Each leg of a cargo drone is one straight member, leaning 21° outward from belly to skid. Design that member.

It sits in a plain socket at its foot and in two split clamps above, all bored 28.1 mm. From its lower end, the skid fitting covers 0 to 29 mm, with an M4 screw right through at 16.3. A collar that brings in the cargo load covers 465 to 489, with an M3 peg in one wall at 477. The belly socket covers 638 to 676, where the bore ends, with an M4 peg in the same wall at 649. All three screws lie square to the plane in which the leg leans.

Standing, the skid pushes up with 181 N; a 1 m/s landing makes that about 1,050 N. It acts 482 mm below the collar's lower edge, measured along the leg. Wet grass and grit are normal. The aircraft has four legs: 800 a year.

The landing load bends the leg hardest just under the collar: 1,050 × sin 21° × 482 mm = 181 N m. The clamps fix the outside at 28 mm, so wall and alloy are what I can choose.

A 1 mm wall has a section modulus of 553 mm³, which gives 328 MPa. 6061-T6 would yield at about 240; 7075-T6 holds to about 460. Standing, the stress is only 57 MPa.

Drawn tube is sawn to 676 mm and drilled, with no other shaping. The cross screw gets 4.5 mm holes in both walls, the upper peg 4.5 mm and the collar peg 3.4 mm in one wall. All lie on the sides of the tube, near the neutral axis of the main bending, so they cost little strength. The pegs stop the leg from sliding if a clamp loosens. Anodising protects the thin wall.

CAD program (CadQuery, mm):

```python
"""Strut."""

import math
import cadquery as cq

CLEAR = {2.5: 2.9, 3: 3.4, 4: 4.5, 5: 5.5, 6: 6.6}
ARM_Z = 717
PLATE_T = 3
CLAMP_H = 35
FLOOR_Z = ARM_Z - CLAMP_H
BELLY_Z = FLOOR_Z - PLATE_T
SPLAY = 21
STRUT_D = 28
STRUT_WALL = 1
STRUT_TOP = 10
STRUT_L = 676
LEG_RING_R = 18
LEG_PINCH = (23.5, -37)
COLLAR_DROP = 209
COLLAR_R = 17
TEE_BOLT_Z = 33
FOOT_D = 46
LEG_L = (BELLY_Z - FOOT_D / 2) / math.cos(math.radians(SPLAY))
TEE_FLOOR = LEG_L - STRUT_TOP - STRUT_L

tee_bolt = (
    cq.Workplane("XZ")
    .center(0, TEE_BOLT_Z - TEE_FLOOR)
    .circle(CLEAR[4] / 2)
    .extrude(STRUT_D, both=True)
)
leg_peg = (
    cq.Workplane("XZ")
    .center(0, STRUT_TOP + STRUT_L + LEG_PINCH[1])
    .circle(CLEAR[4] / 2)
    .extrude(-LEG_RING_R)
)
collar_peg = (
    cq.Workplane("XZ")
    .center(0, STRUT_TOP + STRUT_L - COLLAR_DROP)
    .circle(CLEAR[3] / 2)
    .extrude(-COLLAR_R)
)

strut = (
    cq.Workplane("XY")
    .circle(STRUT_D / 2)
    .circle(STRUT_D / 2 - STRUT_WALL)
    .extrude(STRUT_L)
    .cut(tee_bolt)
    .cut(leg_peg)
    .cut(collar_peg)
)

result = strut
```
